This is the tilting housing of a pipe camera. Everything is measured from the tilt axis.

It swings 90 degrees each way between two fork arms, 42 apart, and behind it the fork leaves a radius of 38, with 6 mm fillets toward the arms. The arms' noses have a radius of 18 about the axis, and their edges run from there to 25 above and below it at 28 behind. Two 8 mm trunnions carry it from the sides. Each has an O-ring between 18.5 and 20 from the middle, and a flat, 3.5 from its axis and facing forward, between 14 and 18. It must be possible to free them from inside, so that the seals behind them can be renewed. The camera, 22 wide and 28 high, reaches from 25 ahead to 22 behind. Its ears, above and below, and their screws take 36.4 in height from 25 to 21.5 ahead. It hangs on a lens cover that closes the front at 30 ahead: pilot 37 across and 5 long, O-ring 39 x 1.5, six M2 screws on a 46.5 circle. Sewage outside, gas at 1 bar inside; the drive gives up to 0.65 N m. 150 a year.

Keep it short behind the axis and narrow at the sides, and let the front be full size. From 6061 bar I take a 52 mm round, then mill flats 41 apart behind the lens face, for 0.5 of play at each arm. The back is milled to a 37 radius about the tilt axis, so its round clears the fork by 1 at every angle. Its side edges are bevelled by 5, which leaves 0.5 to the fork's fillets too. Bevelled by 3, they would pass the fillets by only 0.15, and rub if the housing is clamped that far off the middle.

The camera's room is 28 x 30 and opens only forward. That leaves 6.5 mm side walls, enough for the reamed trunnion holes and their O-rings. An M3 set screw in each wall presses on the trunnion's flat. It is reached from the open mouth, on the dry side of the O-ring, so no screw pierces the outside.

The gas pushes the lens cover with about 130 N, or 22 N a screw, which M2 threads 4.6 deep hold in aluminium. Eight shallow grooves, 1.2 deep, run across the top and the bottom. Anodising, still to be specified, would protect it.

CAD program (CadQuery, mm):

```python
"""Barrel."""

import cadquery as cq

LEFT, RIGHT = -1, 1  # the nose points to -x
SIDES = (LEFT, RIGHT)
PITCH = {1.6: 0.35, 2: 0.4, 2.5: 0.45, 3: 0.5, 4: 0.7, 5: 0.8, 6: 1, 8: 1.25}
CORD, GROOVE_W, GROOVE_H = 1.5, 2, 1.15  # O-ring cord and its groove
CORNER = 6.5
ARM_Y = 21
SWING_R = 37
BACK_EDGE = 5  # bevels of the back's side edges; they pass the fork's fillets by 0.5
BARREL_RIBS = [-15 + 4.8 * k for k in range(8)]
BARREL_D = 52
BARREL_FRONT = -30
FLAT_X = -23
LENS_SCREWS_PCD = 46.5
TRUNNION_D = 8
TRUNNION_FLAT = 3.5
TRUNNION_SCREW_Y = 16.3
CAMERA_ROOM = (28, 30)
LENS_PILOT = (37, 5)
LENS_RING = 39


def station(x):
    """Sketches on it run along y and z, and extrude aft."""
    return cq.Workplane("YZ", origin=(x, 0, 0))


BARREL_Y = ARM_Y - 0.5
MOUTH_X, CAMERA_END = BARREL_FRONT + 9, 28
SET_SCREW_X = MOUTH_X + 10
SET_SCREWS = [(s * TRUNNION_SCREW_Y, 0) for s in SIDES]
BARREL_RIB_R = 2
EDGE = 0.3  # chamfers of the front's rims and the trunnion bores

pilot_r, barrel_r = LENS_PILOT[0] / 2, BARREL_D / 2
barrel = (
    cq.Workplane("XY")
    .polyline([
        (BARREL_FRONT, pilot_r + EDGE),
        (BARREL_FRONT + EDGE, pilot_r),
        (MOUTH_X, pilot_r),
        (MOUTH_X, 0),
        (SWING_R + 0.5, 0),
        (SWING_R + 0.5, barrel_r),
        (BARREL_FRONT + EDGE, barrel_r),
        (BARREL_FRONT, barrel_r - EDGE),
    ])
    .close()
    .revolve(360, (0, 0, 0), (1, 0, 0))
)
rib_gaps = (
    cq.Workplane("XY")
    .pushPoints([(x, BARREL_D / 2 + 0.8) for x in BARREL_RIBS])
    .circle(BARREL_RIB_R)
    .revolve(360, (0, 0, 0), (1, 0, 0))
)
barrel = barrel.cut(rib_gaps)

# its back is round about the tilt axis
half = [(SWING_R, BARREL_Y - BACK_EDGE), (SWING_R - 2 * BACK_EDGE, BARREL_Y + BACK_EDGE), (2 * SWING_R, BARREL_Y + BACK_EDGE)]
back = (
    cq.Workplane("XY")
    .polyline([(x, -y) for x, y in half] + half[::-1])
    .close()
    .revolve(120, (0, 0, 0), (0, 1, 0))
    .rotate((0, 0, 0), (0, 1, 0), -60)
)
barrel = barrel.cut(back)

for s in SIDES:
    flat = cq.Workplane("XY").box(SWING_R + 1 - FLAT_X, BARREL_D - BARREL_Y, 2 * BARREL_D)
    barrel = barrel.cut(flat.translate(((FLAT_X + SWING_R + 1) / 2, s * (BARREL_Y + BARREL_D) / 2, 0)))

camera_room = station(MOUTH_X).rect(*CAMERA_ROOM).extrude(CAMERA_END - MOUTH_X).edges("|X").fillet(CORNER)
barrel = barrel.cut(camera_room)

# The face groove for the lens's O-ring
ring_groove = (
    station(BARREL_FRONT)
    .circle((LENS_RING + CORD + GROOVE_W) / 2)
    .circle((LENS_RING + CORD - GROOVE_W) / 2)
    .extrude(GROOVE_H)
)
barrel = barrel.cut(ring_groove)

# Trunnion bores, from each flat into the camera room
for plane, s in zip(("XZ", "ZX"), SIDES):
    barrel = (
        barrel.copyWorkplane(cq.Workplane(plane, origin=(0, s * BARREL_Y, 0)))
        .cskHole(TRUNNION_D, TRUNNION_D + 2 * EDGE, 90, depth=BARREL_Y)
    )

# Lens screws: a blind thread has two pitches of core hole under it
lens_screws = station(BARREL_FRONT).polarArray(LENS_SCREWS_PCD / 2, 30, 360, 6)
barrel = barrel.cut(lens_screws.circle(2 / 2).extrude(4.6))
lens_cores = station(BARREL_FRONT).polarArray(LENS_SCREWS_PCD / 2, 30, 360, 6)
barrel = barrel.cut(lens_cores.circle((2 - PITCH[2]) / 2).extrude(4.6 + 2 * PITCH[2]))

# Set screws of the trunnions and the ways to them
barrel = barrel.cut(station(MOUTH_X).pushPoints(SET_SCREWS).circle(3.2 / 2).extrude(SET_SCREW_X - MOUTH_X))
barrel = barrel.cut(station(SET_SCREW_X).pushPoints(SET_SCREWS).circle(3 / 2).extrude(-SET_SCREW_X - TRUNNION_FLAT))

result = barrel
```
